Under the 3 mm plastic top of a 540 × 640 mm cabinet, something must carry a 200 N hand load to twelve 7 mm hexagonal props, which end 2 mm below the plastic. From the cabinet's front middle, the props stand at x ±240, y 70, 330 and 600; x ±150, y 208; x 110, y 460; x 60, y 614; and x −150 and −30, y 468, where M4 screws pass down into them. At the front middle the plastic rises within x ±137 to y 299. There two 30 mm pillars (x ±35, y 208) and a block (x ±15, y 12 to 52) stand higher than the props. The plastic has an opening at x −162 to −18, y 486 to 620. A screw head bears on its underside at x 30, y 420. Inside its walls there is 531 × 631 mm. Yearly need: 150.

The gap is 2 mm, so this is a flat 2 mm sheet bonded to the plastic. Aluminium at that thickness is about nine times as stiff in bending as the 3 mm plastic (70 × 2³ against 2.3 × 3³), and adds little weight.

Laser cutting gives the whole outline without a tool. It measures 510 × 610 mm, which keeps clear of the rounded corners inside the plastic's walls and still covers every prop. A front notch 246 mm wide and 270 mm deep lets the pillars and the block through. The notch for the opening stands 3 mm clear of it and runs out at the rear, since only a useless strip of a few millimetres would be left there.

Two 4.5 mm holes pass the M4 screws. A 12 mm hole lets the stud's screw head bear on the plastic itself. The widest bay lies behind the front notch: the sheet's edge is free there, and from x 0, y 300 the nearest prop is about 170 mm away. This bay and the long ones at the sides, 270 mm between props, are the softest places and should be load-tested.

The part in build123d (millimetres):

```python
"""Deck liner. Notched at the front, where the plastic rises, and round the opening at the rear."""

from build123d import *

WIDTH = 540
DEPTH = 640
MIDDLE = DEPTH / 2
PLINTH_W = 276
PLINTH_D = 300
LINER_T, LINER_IN = 2, 15
TOWER_WAY = ((-162, -18), (486, 620))  # opening in the plastic
DECK_SCREWS = [(-150, 468), (-30, 468)]
PARK_AT = (30, 420)  # the screw head under the plastic
CLEAR = {2: 2.4, 3: 3.4, 4: 4.5, 5: 5.5, 6: 6.6, 8: 9, 12: 13.5}


def span(width, about=0):
    return about - width / 2, about + width / 2


def rounded(x, y, radius):
    """A rectangle between two x and two y, with round corners."""
    with BuildSketch() as sketch:
        with Locations((sum(x) / 2, sum(y) / 2)):
            RectangleRounded(x[1] - x[0], y[1] - y[0], radius)
    return sketch.sketch


(left, right), (front, _) = TOWER_WAY
with BuildPart() as liner:
    with BuildSketch():
        add(rounded(span(WIDTH - 2 * LINER_IN), span(DEPTH - 2 * LINER_IN, MIDDLE), 10))
        add(rounded(span(PLINTH_W - 2 * LINER_IN), (-PLINTH_D, PLINTH_D - LINER_IN), 25), mode=Mode.SUBTRACT)
        add(rounded((left - 3, right + 3), (front - 3, DEPTH), 5), mode=Mode.SUBTRACT)
    extrude(amount=LINER_T)
    with Locations(*DECK_SCREWS):
        Hole(CLEAR[4] / 2)
    with Locations(PARK_AT):  # clears the head of the stud's screw
        Hole(6)

result = liner.part
```
